A folding propeller's two blades turn on 8 mm pins pressed into a hub. This part ties the pins' upper ends together, so that they don't stand as cantilevers.

Zero is the rotor's axis and the top of the hub's two posts. The posts are 9 mm across, stand 21.5 mm either side of the axis and are tapped M5. The pins stand at 38 mm either side and rise 4.0 mm above zero. Round each pin, a 22 mm nylon washer on the blade's root presses up at the zero plane with about 60 N.

At 3,840 rpm each blade pulls outward with an estimated 1,870 N, centred 5 mm below zero; the hub grips the pin 13.5 mm below. Each blade's lift then adds about 70 N to its washer's push. It comes off whenever a blade is changed. Outdoors; 2,400 a year.

The pull divides along the pin: the middle of this end is 2 mm above zero, so the strap takes 1,870 x 8.5 / 15.5 = 1,025 N. Both blades pull against each other, which makes the strap a tie.

I mill it from 7075, 100 mm long. The ends are 24 mm wide to back the 22 mm washers. Between them it narrows to 16, which is enough for the tension and the bending there. The rim is 4 mm thick, and a rib along the middle brings it to 6. The weakest section is at the 5.5 mm screw holes, where 53 mm² carry the load at 19 MPa. The washers also bend the ends up, with 60 + 70 = 130 N at 16.5 mm from the screw, and the pull runs 0.62 mm below the section's centroid: 2,145 + 635 = 2,780 N mm. Over a section modulus of 53 mm³ that adds 53 MPa, so the underside bears 72 MPa, against a yield of about 500.

The pins enter blind holes, 8.1 mm wide and 4.3 deep, so the strap seats on the posts and not on the pins. The rib is 11 mm wide at the screws, enough for an M5 button head. Two screws free both blades. Anodising keeps the weather off.

The part in build123d (millimetres):

```python
"""Hub strap."""

from build123d import *

CLEAR = {3: 3.4, 4: 4.5, 5: 5.5}
HUB_T = 5
HUB_END_R = 12
BLADE_X = 38
POST_X = 21.5
ROOT_T = 8
BLADE_PIN = 8
WASHER_T, BLADE_SPRING = 1, 1
STRAP_RIM, STRAP_H = 4, 6
POST_H = BLADE_SPRING + 2 * WASHER_T + ROOT_T


def rod(d, start, end):
    start, end = Vector(start), Vector(end)
    return Solid.make_cylinder(d / 2, (end - start).length, Plane(start, z_dir=end - start))


def dog_bone(end_r, waist, shoulder):
    with BuildSketch() as plan:
        for side in (-1, 1):
            with Locations((side * (BLADE_X + shoulder) / 2, 0)):
                SlotCenterToCenter(BLADE_X - shoulder, 2 * end_r)
        Rectangle(2 * BLADE_X, 2 * waist)
        fillet([v for v in plan.vertices() if abs(abs(v.Y) - waist) < 0.01], 5)
    return plan.sketch


def strap_plans():
    return dog_bone(HUB_END_R, 8, BLADE_X - 6), dog_bone(HUB_END_R - 3.5, 5.5, BLADE_X - 6)


PIN_L = 20
STRAP_SOCKET = PIN_L - HUB_T - POST_H + 0.3

rim, rib = strap_plans()
with BuildPart() as strap:
    extrude(rim, STRAP_RIM)
    extrude(rib, STRAP_H)
    add([rod(d, (s * x, 0, 0), (s * x, 0, depth)) for s in (-1, 1) for x, d, depth in ((POST_X, CLEAR[5], STRAP_H), (BLADE_X, BLADE_PIN + 0.1, STRAP_SOCKET))], mode=Mode.SUBTRACT)

result = strap.part
```
